- Rotating three-phase winding that feeds a generator's field through a diode bridge.
- Datum: the shaft's axis, and the end faces of a laminated core 25 mm long.
- Core: 12 slots from radius 30 to 49 mm, 4.6 mm wide at the floor and 14 mm at the mouth, with 0.25 mm liners. Wedges close them.
- Around it: eight fixed poles, each with a face of 30 × 25 mm at about 0.5 T.
- Room past the core: 17 mm to a fixed wall at the rear, 21 mm to diode leads at the front, where a hub of 55 mm diameter also lies inside.
- Output: 43 V DC after the bridge, 8.5 A a phase.
- 1500 rpm, class H heat, dust.
- 400 a year.

Eight poles at 25 turns a second give 100 Hz. For 43 V behind the bridge each phase needs 43 / 2.34 = 18.4 V. With 128 turns the flux per pole is 18.4 / (4.44 × 100 × 128 × 0.866) = 0.37 mWb, which is 0.5 T on a 30 × 25 mm face. So each of the 12 teeth gets a coil of 32 turns, four coils to a phase.

Coils round single teeth have short ends, and room is scarce here. The heads stand out 14 mm at each end, 3 mm short of the fixed wall. They keep between radius 30 and 49 mm, so they clear the hub by 2.5 mm and stay below the wedges.

The wire is two strands of 0.9 mm, 1.27 mm² together, at 6.7 A/mm². A slot holds 64 conductors, or 81 mm² of copper in about 166 mm², which can be wound without force. Varnish then bonds the heads, which no wedge holds against the spin.

This wire costs voltage on load. A phase has 128 turns of about 0.11 m, so 14 m and 0.28 Ω when hot. The bridge draws through two phases at a time, which lose 2 × 0.28 × 10.4 A = 5.8 V, and two diodes lose 2 V more. The winding's reactance at 100 Hz takes more again, 3 / π × 10.4 A = 9.9 V for each ohm, and is not yet worked out. At 0.5 T at most 35 V of the 43 V would reach the field. The fixed poles must therefore be excited to at least 0.5 × 50.8 / 43 = 0.59 T at full load, and further by what the reactance takes. It must be worked out, and their coils must be checked for the whole, before the winding is made.

The model, in CadQuery:

```python
"""Exciter winding.

The origin is on the shaft's axis, 385 mm in front of the core's front face; x points to the front.
"""

import math

import cadquery as cq

SLOT_R = 1.5
LINER_T = 0.25
EXCITER_X = (-410, -385)
EXCITER_SLOTS = 12
EXCITER_MOUTH = (49, 7)
EXCITER_FLOOR = (30, 2.3)
EXCITER_SLOT_START = 15
EXCITER_END = 14

span = EXCITER_X
inner = EXCITER_FLOOR[0]
outer = EXCITER_MOUTH[0]
end = EXCITER_END


def end_ring(x, s):
    """A winding head outside the core end at x, rounded on its far side."""
    return (
        cq.Workplane("YZ", origin=(x + s * 4, 0, 0))
        .circle(outer)
        .circle(inner)
        .extrude(s * (end - 4))
        .faces(">X" if s > 0 else "<X")
        .edges()
        .fillet(end / 4)
    )


# One bar fills a slot inside its liner
slope = (EXCITER_MOUTH[1] - EXCITER_FLOOR[1]) / (outer - inner)
liner_width = LINER_T * math.hypot(1, slope)
floor = inner + LINER_T
floor_half = EXCITER_FLOOR[1] + LINER_T * slope - liner_width
mouth_half = EXCITER_MOUTH[1] - liner_width

bar = (
    cq.Workplane("YZ", origin=(span[0] - 4, 0, 0))
    .polyline([(outer, mouth_half), (floor, floor_half), (floor, -floor_half), (outer, -mouth_half)])
    .close()
    .extrude(span[1] - span[0] + 8)
    .edges("|X")
    .edges("<Y")
    .fillet(SLOT_R - LINER_T)
)

bars = cq.Workplane("YZ")
for i in range(EXCITER_SLOTS):
    bars.add(bar.rotate((0, 0, 0), (1, 0, 0), EXCITER_SLOT_START + i * 360 / EXCITER_SLOTS))

result = end_ring(span[0], -1).union(end_ring(span[1], 1)).union(bars)
```
